The innermost shaft of a robot's forearm turns the tool flange. It runs inside a tube of 16 mm bore.

All positions in mm from the rear face of its ball bearing:
- Bearing 12 × 28 × 8, from 0 to 8, then a support washer to 10.
- Spur gear, bore 12, from 10 to 24, with a key 4 wide.
- Lip seal for a 14 mm shaft, from 26 to 29.
- Bronze bush, bore 14.06, bonded on from 435 to 455; it steadies the shaft in the tube.
- Bevel gear at the wrist: plain mouth 13.3 across from 879.5 to 886, then an internal spline of module 0.5 with 24 teeth, closed at 901. It slides on blind.

Torque is 17 N m at peak, reversing, at up to 1900 rpm. The seal must last, since changing it means stripping the forearm. Make 300 a year.

The seal and bush call for 14 mm, so bright 42CrMo4 bar of that size stays as it is over most of the 899 mm length. Without the bush it would whirl near 2200 rpm, too close to 1900; support near mid-length raises that up to fourfold, depending on the tube's stiffness.

The tail is turned to 12. The bearing's part is slightly under size, to slide in and be bonded. The gear's part is 0.03 over, and that press fit alone holds some 60 N m, with the key as a safeguard. The seal runs on a track of 13.9, hardened and ground, with a cone that leads the lip on.

At the wrist a hobbed spline, 13 across, passes the gear's plain mouth and engages over 13 mm. Behind it a 10.5 mm neck lets the hob run out. Apart from the keyway, this is the thinnest section: 16 × 17,000 / (π × 10.5³) = 75 MPa.

The part in CadQuery (millimetres):

```python
"""J6 drive shaft, along X. The rear face of its ball bearing, the brief's zero, lies at x = 95."""

import math
import cadquery as cq

LEAD_IN = 0.6
TIGHT = 0.03  # press fits, on the shaft
SLIP = 0.02  # the seat in the ball bearing, which is bonded with retaining compound


def polar(radius, angle):
    return (radius * math.cos(math.radians(angle)), radius * math.sin(math.radians(angle)))


FOREARM = 1016
BACKLASH = 0.04
SHAFT_KEY = {"shaft": 12, "width": 4, "height": 4, "sunk": 2.5, "length": 8}  # DIN 6885 A. sunk: its depth in the shaft.
SMALL_MITRE_LENGTH = 34
MITRE_NOSE = 17
SPLINE_SETBACK = 6
SHAFT_SPLINE = (0.5, 24)
SHAFT_NECK = (10.5, 9)
GEAR_ROOM = 103  # its rear wall
WHEEL_AT = {"J6": 119, "J5": 125}
TUBE = 28
SHAFT = 14
JOURNAL = 12
SHIM = 2
SHAFT_SEAL_AT = WHEEL_AT["J5"] - 1
TRACK_UNDER, TRACK_LEAD = 0.1, (0.6, 1)  # their hardened tracks are plunge-ground into the bright stock, within h11; a cone leads each lip on from behind
SHAFT_TRACK = (SHAFT - TRACK_UNDER, WHEEL_AT["J6"] + TRACK_LEAD[1], SHAFT_SEAL_AT + 4)

SHAFT_SPLINE_SPAN = [FOREARM - SPLINE_SETBACK - level for level in (SMALL_MITRE_LENGTH, MITRE_NOSE - 1)]


def gap_flank(module, teeth, backlash):
    """One side of a tooth gap as (radius, angle from the gap's middle): three points of the root fillet, then two more of the involute."""
    pitch, pressure = module * teeth / 2, math.radians(20)
    base, root = pitch * math.cos(pressure), pitch - 1.25 * module

    def on_flank(r):
        angle = math.acos(min(base / r, 1))
        return r, (math.pi / 2 + backlash) * module / 2 / pitch - (math.tan(pressure) - pressure) + math.tan(angle) - angle

    foot, floor = on_flank(root + 0.42 * module), 0.12 * module / pitch
    flank = [(root, floor), (root + 0.11 * module, 0.33 * floor + 0.67 * foot[1]), foot, on_flank(pitch), on_flank(pitch + module)]
    return [(r, math.degrees(angle)) for r, angle in flank]


def toothed(sketch, module, teeth, backlash=BACKLASH):
    """Draws the outline of a gear or spline, with a gap on its X axis."""
    flank, step = gap_flank(module, teeth, backlash), 360 / teeth
    sketch = sketch.moveTo(*polar(*flank[0]))
    for k in range(teeth):
        rising = [polar(r, k * step + angle) for r, angle in flank]
        falling = [polar(r, (k + 1) * step - angle) for r, angle in flank]
        sketch = (
            sketch.threePointArc(rising[1], rising[2])
            .threePointArc(rising[3], rising[4])
            .lineTo(*falling[4])
            .threePointArc(falling[3], falling[2])
            .threePointArc(falling[1], falling[0])
            .lineTo(*polar(flank[0][0], (k + 1) * step + flank[0][1]))
        )
    return sketch.close()


def make_j6_drive_shaft():
    seat, journal = (JOURNAL - SLIP) / 2, (JOURNAL + TIGHT) / 2
    start, shim_end = GEAR_ROOM - 8, GEAR_ROOM + SHIM
    track, track_start, track_end = SHAFT_TRACK[0] / 2, *SHAFT_TRACK[1:]
    neck = SHAFT_NECK[0] / 2
    spline_start, end = SHAFT_SPLINE_SPAN
    module, teeth = SHAFT_SPLINE
    nose = module * (teeth + 2) / 2 - LEAD_IN

    # (level, radius) corners; the spline is cut from the full bar
    profile = [
        (start, 0),
        (start, seat - LEAD_IN),
        (start + LEAD_IN, seat),
        (shim_end, seat),
        (shim_end, journal),
        (WHEEL_AT["J6"], journal),
        (WHEEL_AT["J6"], (SHAFT - TRACK_LEAD[0]) / 2),
        (track_start, track),
        (track_end, track),
        (track_end, SHAFT / 2),
        (spline_start - SHAFT_NECK[1], SHAFT / 2),
        (spline_start - SHAFT_NECK[1], neck),
        (spline_start, neck),
        (spline_start, SHAFT / 2),
        (end - (SHAFT / 2 - nose), SHAFT / 2),
        (end, nose),
        (end, 0),
    ]
    shaft = cq.Workplane("XY").polyline(profile).close().revolve(360, (0, 0, 0), (1, 0, 0))

    # A round-ended keyway
    key_floor = SHAFT_KEY["shaft"] / 2 - SHAFT_KEY["sunk"]
    keyway = (
        cq.Workplane("XZ", origin=(WHEEL_AT["J6"] - 7, key_floor, 0))
        .slot2D(SHAFT_KEY["length"], SHAFT_KEY["width"])
        .extrude(-SHAFT_KEY["height"])
    )

    around_teeth = toothed(
        cq.Workplane("YZ", origin=(spline_start, 0, 0)).circle(TUBE), module, teeth
    ).extrude(end - spline_start)

    return shaft.cut(keyway).cut(around_teeth)


result = make_j6_drive_shaft()
```
